A packing machine stands in a welded box frame, and this rail ties its two long sides together, at floor level and at the top.
- It fits between members 80 mm square, 1,140 mm apart face to face, flush with them.
- Worst load, at floor level: two brackets welded on top pass on 1,400 N sideways, 350 mm above the rail's axis, and 700 N down.
- At the top, two door switches hang under the rail. Each has two M5 screws 50 mm apart, with the pair centred 508 mm from either end.
- One piece must serve all eight places in a machine; 240 a year.
- Dry indoor use.

The sideways force twists the rail as well as bending it, so I want a closed section: 80 x 80 x 3 square tube in S235, flush with its neighbours. The torque is 1,400 N x 0.35 m = 490 N m, which gives 490,000 / (2 x 77² x 3) = 14 MPa of shear. Sideways bending, taken at mid-span, adds 1,400 x 1,140 / 4 = 399 N m, about 18 MPa, and the load down another 9. All are low for S235.

It is sawn square to 1,140 and welded at both ends, with the sawn edges broken by 0.3 before coating. The wall is too thin for an M5 thread, so the underside gets four 7 mm holes for rivet nuts, at 483, 533, 607 and 657 from one end. The pattern is symmetrical end to end, so it doesn't matter which end goes where. Floor rails carry the same holes unused, which is cheaper than keeping two pieces apart.

The model, in FreeCAD:

```python
"""Short rail."""

import FreeCAD as App
import Part
from FreeCAD import Vector


def both(half, middle=0):
    return (middle - half, middle + half)


NUT_HOLE = {5: 7, 6: 9, 8: 11}  # for the rivet nut that a screw gets in a wall of 4 or less
EDGE_BREAK = 0.3  # brushed off the cut edges of metal pieces that are too long for the tumbler, before welding and coating
DOOR_GAP = 3
PACKER_D = 1300
POST = 80
POST_WALL = 3
DOOR_W = 565
SWITCH_X, SWITCH_PITCH = DOOR_W - 60, 50  # door switches


def rounded_bar(w, h, radius, length):
    bar = Part.makeBox(w, length, h, Vector(-w / 2, 0, -h / 2))
    return bar.makeFillet(radius, [e for e in bar.Edges if e.BoundBox.YLength > length / 2])


def tube(w, h, wall, length):
    """Cold-formed box section about an axis."""
    outside = rounded_bar(w, h, 1.5 * wall, length)
    inside = rounded_bar(w - 2 * wall, h - 2 * wall, 0.5 * wall, length)
    return outside.cut(inside)


def break_ends(bar, length):
    """Breaks the sawn ends of a bar, and of a tube inside and out."""
    ends = [e for e in bar.Edges if e.CenterOfMass.y < 0.01 or e.CenterOfMass.y > length - 0.01]
    return bar.makeChamfer(EDGE_BREAK, ends)


length = PACKER_D - 2 * POST
rail = tube(POST, POST, POST_WALL, length)
for y in [*both(SWITCH_PITCH / 2, DOOR_GAP + SWITCH_X), *both(SWITCH_PITCH / 2, length - DOOR_GAP - SWITCH_X)]:
    rail = rail.cut(Part.makeCylinder(NUT_HOLE[5] / 2, POST_WALL, Vector(0, y, -POST / 2)))
rail = break_ends(rail, length)

result = rail
Part.show(result)
```
